Along each side of a bench cabinet, one of these joins two rubber feet to the floor and holds the lower edge of a side pane. Taking the point midway between the feet, level with their top faces, as datum, the M6 foot studs are 470 mm apart and rise 18 mm, the floor's flat stainless underside is 21.8 mm up and ends 2.8 mm outboard and 270 mm to front and rear, where the sheet bends down into an apron and up into the rear wall, and the pane, 9 mm thick and 546 mm long, stands from 8 to 17 mm outboard with its lower edge about 1 mm up. Nothing may reach more than 20 mm outboard; the piece carries 230 N spread along it, meets water and ethanol, and is needed 1,200 times a year.

The pane wants a channel and the floor wants a ledge, so one strip of 1.2 mm 304 with three bends does both. It is laser cut, folded and 538 mm long. The outer side is 23 mm high and stands 1.3 mm off the pane. The inner side rises to the floor and turns inboard as a 16 mm lap, wide enough for spot welds.

If all 230 N lies between the feet, M = 230 x 470 / 8 = 13,500 N mm. The two upright sides alone, 20.6 mm high, have a modulus of 170 mm³, so the stress is about 80 MPa.

Two 8.7 mm holes take pressed-in M6 nuts for the feet. The ends stay open, so wiping water can run out.

The part in FreeCAD (millimetres):

```python
"""Rail. Channel in which a wall stands; its lap is spot welded under the floor."""

import FreeCAD as App
import Part
from FreeCAD import Vector

HALF = 737 / 2
DEPTH = 544
SS = 1.2
CLINCH_M6 = 8.7
FLOOR_Z = 33
FOOT_H = 10
FOOT_X = 349
FOOT_PITCH = 470
RAIL_X, RAIL_LAP, RAIL_L = 339, 16, DEPTH - 6


def bent(points, t):
    """Section of sheet with square bends: one face follows the points, and the metal lies to their right."""
    normal = Vector(0, -1, 0)
    near = [Vector(x, 0, z) for x, z in points]
    sides = [(b - a).cross(normal).normalize() for a, b in zip(near, near[1:])]
    far = [p + (a + b) * (t / (1 + a.dot(b))) for p, a, b in zip(near, sides[:1] + sides, sides + sides[-1:])]

    # The outer radius of a bend is 2 * t, the inner one t
    near_radii = [2 * t if a.cross(b).dot(normal) < 0 else t for a, b in zip(sides, sides[1:])]
    far_radii = [3 * t - radius for radius in near_radii]
    corners = near + far[::-1]
    radii = [0] + near_radii + [0, 0] + far_radii[::-1] + [0]

    edges = []
    last = corners[0]
    for k in range(1, len(corners)):
        corner, radius = corners[k], radii[k]
        if radius == 0:
            edges.append(Part.LineSegment(last, corner).toShape())
            last = corner
            continue
        back = (corners[k - 1] - corner).normalize()
        ahead = (corners[k + 1] - corner).normalize()
        start, end = corner + back * radius, corner + ahead * radius
        middle = corner + (back + ahead) * (radius * (1 - 0.5 ** 0.5))
        edges.append(Part.LineSegment(last, start).toShape())
        edges.append(Part.Arc(start, middle, end).toShape())
        last = end
    edges.append(Part.LineSegment(last, corners[0]).toShape())
    return Part.Face(Part.Wire(edges))


out, top = HALF - FOOT_X, FLOOR_Z - FOOT_H
inner = RAIL_X - FOOT_X
section = bent([(out, top), (out, 0), (inner, 0), (inner, top - 2 * SS), (inner - RAIL_LAP, top - 2 * SS)], SS)
section.translate(Vector(0, -RAIL_L / 2, 0))
rail = section.extrude(Vector(0, RAIL_L, 0))
for y in (-FOOT_PITCH / 2, FOOT_PITCH / 2):
    rail = rail.cut(Part.makeCylinder(CLINCH_M6 / 2, 2 * SS, Vector(0, y, -SS / 2)))

result = rail
Part.show(result)
```
